Cables run up inside one link of an outdoor camera mast, between two side plates whose inner faces are 74.4 mm apart, and the front of that link needs a cover over them. Two crossbars, 12 mm square and 60 mm apart between centres, offer M3 threads 13 mm to either side of the link's middle. The side plates' edges stand 1.5 mm proud of the bars. Round joint housings begin about 28 mm below the lower bar's centre and 28 mm above the upper one's. The cover carries nothing but a careless hand, and it comes off whenever a cable is changed. Fifty are wanted a year.

Since the side plates stand 1.5 mm proud of the bars, a flat sheet of just that thickness closes the front flush, and no edge sticks out to catch.

5052 sheet, laser-cut and powder-coated, is enough for a part without load. Tumbling takes the sharpness off the edges first.

At 73.8 mm wide it leaves 0.3 mm to each side plate, so it drops in without scraping their finish. It is 94 mm long and ends 16 to 18 mm beyond the bars' centres, well short of the joint housings. Four plain 3.4 mm holes take M3 screws into the bars, so the lid lifts straight off with one key.

The model, in CadQuery:

```python
"""Lower lid, drawn where it sits on its link. The origin is on the lower joint's axis, in the link's middle and 62 mm below the lower screws; X points to the front, Y up the link, Z across it."""

import cadquery as cq

CLEAR = {3: 3.4, 4: 4.5, 5: 5.5, 6: 6.6, 8: 9.0}  # ISO 273 medium
FLOAT = 0.2
SIDES = (-1, 1)  # either side of the link's middle
PLATE_T = 5
LID_T = 1.5
UPPER_Y = 31  # from the middle to the inner faces of the next link's side plates, which turn between this link's
LOWER_Y = UPPER_Y + PLATE_T + 1 + FLOAT  # from the middle to the inner faces of this link's side plates
LOWER_OUTLINE = ((20, -28), (40, -4), (40, 30), (30, 186), (12, 208), (-14, 208), (-31, 188), (-34, -5), (-18, -28))  # across and along the link
LOWER_BARS = (62, 122)
LOWER_LID = (44, 138)
Z = cq.Vector(0, 0, 1)


def on_edge(a, b, y):
    """The point on a plate's edge at height y."""
    a, b = cq.Vector(*a), cq.Vector(*b)
    return a + (b - a) * ((y - a.y) / (b.y - a.y))


LID_SCREW_Y = 13

ends = [on_edge(*LOWER_OUTLINE[2:4], y) for y in LOWER_LID]
middle = (ends[0] + ends[1]) * 0.5
along = (ends[1] - ends[0]).normalized()
lid_screws = [
    ((on_edge(*LOWER_OUTLINE[2:4], y) - middle).dot(along), s * LID_SCREW_Y)
    for y in LOWER_BARS
    for s in SIDES
]

lid = (
    cq.Workplane(cq.Plane(origin=middle, xDir=along, normal=along.cross(Z)))
    .rect((ends[1] - ends[0]).Length, 2 * (LOWER_Y - 0.3))
    .extrude(-LID_T)
    .pushPoints(lid_screws)
    .hole(CLEAR[3])
)

result = lid
```
